This shaft carries the rotor of a 2 kW servo motor: 24 N m peak, 3,000 rpm, 1,000 N radial load at -31. All positions are in mm behind the mounting face.

- Reducer: 28 mm end from -55 to -5, key 8 x 7 x 40 centred at -31, M8 end thread.
- Lip seal, 30 mm, from -4 to 3.
- Ball bearings: 30 x 16 from 6, fixed both ways; 20 x 14 from 162.5.
- Rotor sheets and end plates: bore 34, from 31 to 109; the sheets have a tab 6 wide and 1.5 high. They go on from the rear.
- Brake hub: bore 26, from 121 to 134.5, shrunk on, key 5 x 5 x 10.
- Encoder coupling: slot 4.97 wide and 3 deep, 16 mm across, starting at 177.5; no backlash allowed.

Fitting pushes the shaft with 300 N either way. We build 3,000 a year.

Everything behind the front bearing goes on from the rear, so the diameters step down that way from a 38 mm collar: 34, 30, 26, 24.5, 20 and 16 mm. The collar stops the rotor on one side and the front bearing on the other. A circlip groove at the bearing's front face fixes it the other way.

C45 bar is turned and milled. Bending is greatest at the front bearing: 1,000 N x 45 mm on 30 mm gives 17 MPa, so stiffness and fits matter more than strength. The seal track is hardened and all seats are ground: 0.01 mm over for the bearings, 0.04 for the rotor and 0.03 for the brake hub.

A groove 6.1 mm wide, open to the rear, takes the tabs of the sheets. The tail ends in a tang 5 mm wide and 3 mm long. Its flats are ground within 0.005 mm, so it stays tight in the coupling.

CAD program (build123d, mm):

```python
"""Shaft."""

from build123d import *

LEAD_IN = 0.5
FRONT_BORE = 30
FRONT_W = 16
FRONT_AT = 6
REAR_BORE = 20
REAR_W = 14
REAR_AT = 162.5
RETAINER_AT = FRONT_AT + FRONT_W
CLIP_D, CLIP_T = 28.6, 1.5  # DIN 471 groove for a 30 shaft
STACK_AT = 35
STACK_L = 70
TAB_W = 6
TAB_H = 1.5
BALANCE_T = 4
PRESS_FIT = 0.04
END_D, END_L, END_STEP = 28, 55, 5
KEY_W, KEY_H, KEY_L, KEY_DEPTH, KEY_AT = 8, 7, 40, 4, -31  # DIN 6885 A 8 x 7
COLLAR_D, CORE_SEAT_D, WAIST_D, HUB_SEAT_D, SHOULDER_D, TAIL_D = 38, 34, 30, 26, 24.5, 16
HUB_AT, HUB_L, HUB_FIT = 121, 13.5, 0.03
HUB_KEY_W = 5
HUB_KEY_L = 10
HUB_KEY_DEPTH = 3
TAIL_AT = REAR_AT + REAR_W + LEAD_IN
TANG_W = 5
TANG_H = 3
PITCH = {2: 0.4, 2.5: 0.45, 3: 0.5, 4: 0.7, 6: 1, 8: 1.25}
END_THREAD = 20
UPRIGHT = (Align.CENTER, Align.CENTER, Align.MIN)


def level(up, along=0):
    """A plane that looks up, so far above the axis and so far along it."""
    return Plane((0, up, along), x_dir=(1, 0, 0), z_dir=(0, 1, 0))


def facing_front(z):
    return Plane((0, 0, z), x_dir=(-1, 0, 0), z_dir=(0, 0, -1))


def half_section(points):
    """The (diameter, z) outline of a turned shape, to be revolved about z."""
    with BuildSketch(Plane.XZ) as section:
        with BuildLine():
            Polyline([(d / 2, z) for d, z in points], close=True)
        make_face()
    return section.sketch


def circles(plane, points, d):
    with BuildSketch(plane) as sketch:
        with Locations(*points):
            Circle(d / 2)
    return sketch.sketch


def annulus(outer, inner, z=0):
    with BuildSketch(Plane.XY.offset(z)) as sketch:
        Circle(outer / 2)
        Circle(inner / 2, mode=Mode.SUBTRACT)
    return sketch.sketch


def tap_drill(d):
    return round(d - PITCH[d], 2)


def tapped(plane, points, d, depth):
    """Blind threads under that plane; the tap drill goes two pitches deeper."""
    with BuildPart() as holes:
        extrude(circles(plane, points, d), amount=-depth)
        extrude(circles(plane, points, tap_drill(d)), amount=-depth - 2 * PITCH[d])
    return holes.part


FRONT_STEPS = [(END_D, -END_L), (FRONT_BORE + 0.01, -END_STEP), (COLLAR_D, RETAINER_AT)]
REAR_STEPS = [(TAIL_D, TAIL_AT + TANG_H), (REAR_BORE + 0.01, TAIL_AT), (SHOULDER_D, REAR_AT),
              (HUB_SEAT_D + HUB_FIT, HUB_AT + HUB_L + LEAD_IN), (WAIST_D, HUB_AT),
              (CORE_SEAT_D + PRESS_FIT, STACK_AT + STACK_L + BALANCE_T + 1), (COLLAR_D, STACK_AT - BALANCE_T)]


def stepped(steps, way):
    """The (diameter, z) outline of those steps, each with a lead-in."""
    points = []
    for k, (d, z) in enumerate(steps):
        points += [(steps[k - 1][0], z)] * (k > 0) + [(d - 0.8, z), (d, z + way * LEAD_IN)]
    return points


with BuildPart() as shaft:
    revolve(half_section([(0, -END_L), *stepped(FRONT_STEPS, 1), *stepped(REAR_STEPS, -1)[::-1], (0, TAIL_AT + TANG_H)]), Axis.Z)
    extrude(annulus(COLLAR_D, CLIP_D, FRONT_AT), amount=-CLIP_T - 0.1, mode=Mode.SUBTRACT)
    add(tapped(facing_front(-END_L), [(0, 0)], 8, END_THREAD), mode=Mode.SUBTRACT)
    with BuildSketch(level(END_D / 2 - KEY_DEPTH, KEY_AT)):
        SlotOverall(KEY_L, KEY_W, rotation=90)
    extrude(amount=KEY_H, mode=Mode.SUBTRACT)
    with BuildSketch(level(HUB_SEAT_D / 2 - HUB_KEY_DEPTH, HUB_AT + HUB_L / 2)):
        SlotOverall(HUB_KEY_L, HUB_KEY_W, rotation=90)
    extrude(amount=HUB_KEY_W, mode=Mode.SUBTRACT)
    # Groove for the tabs of the rotor laminations, open to the rear
    with BuildSketch(level(CORE_SEAT_D / 2 - TAB_H - 0.3)):
        SlotCenterPoint((0, -STACK_AT - STACK_L / 2 - 3), (0, -STACK_AT), TAB_W + 0.1)
    extrude(amount=KEY_H, mode=Mode.SUBTRACT)
    # Two flats leave the tang that drives the coupling
    with Locations((0, 0, TAIL_AT)), GridLocations(0, TANG_W + TAIL_D, 1, 2):
        Box(2 * TAIL_D, TAIL_D, TANG_H, align=UPRIGHT, mode=Mode.SUBTRACT)

result = shaft.part
```
